A robot on a linear track stands on a frame with four upright legs. This is the leg.

- It stands between a foot bar, 100 mm wide, whose top is 47 mm above the floor, and a deck whose underside is at 496 mm.
- Square 40 mm rails meet it on two neighbouring sides, centred 160 and 476 mm above the floor. The rails along the track are centred on the leg; those across it are centred 14 mm off the leg's middle, along the track.
- At two of the four legs the deck's edge is 20 mm from the leg's centre line, and the leg may not stand out past it.
- Worst load on one leg, when the arm brakes above it: about 3.3 kN along the leg and 150 N sideways at the top, across the track.
- Dry indoor floor.
- 1,200 a year.

The gap between foot bar and deck is 496 - 47 = 449 mm, so the leg is a plain length of tube with two square saw cuts. It needs no holes, because everything that meets it can be welded.

I choose S235 rectangular tube, 40 x 80 mm with a 3 mm wall. The 40 mm side matches the rails along the track and, on the two legs at the deck's edge, ends flush with it. The 80 mm side takes the cross rail, which reaches from 6 mm on one side of the leg's middle to 34 mm on the other and so stays on the flat.

Even as a free post, bent about its weak axis, it sees 150 N x 449 mm = 67 N m, or about 8 MPa. The 3.3 kN adds 5 MPa over 660 mm². That is far below the steel's 235 MPa; the wall is there for the fillet welds and for stiffness.

The model, in CadQuery:

```python
"""Leg. z = 0 is its lower end, on the foot bar, 47 mm above the floor; x runs across the track."""

import cadquery as cq

DECK_Z = 504
DECK_T = 8
LEG = (40, 80)
TUBE_WALL = 3
FOOT_BAR = (440, 100, 12)
FOOT_BAR_Z = 35
LEG_L = DECK_Z - DECK_T - FOOT_BAR_Z - FOOT_BAR[2]
size = LEG
length = LEG_L

outer = cq.Workplane("XY").rect(*size).extrude(length).edges("|Z").fillet(2 * TUBE_WALL)
bore = (
    cq.Workplane("XY")
    .rect(size[0] - 2 * TUBE_WALL, size[1] - 2 * TUBE_WALL)
    .extrude(length)
    .edges("|Z")
    .fillet(TUBE_WALL)
)

result = outer.cut(bore)
```
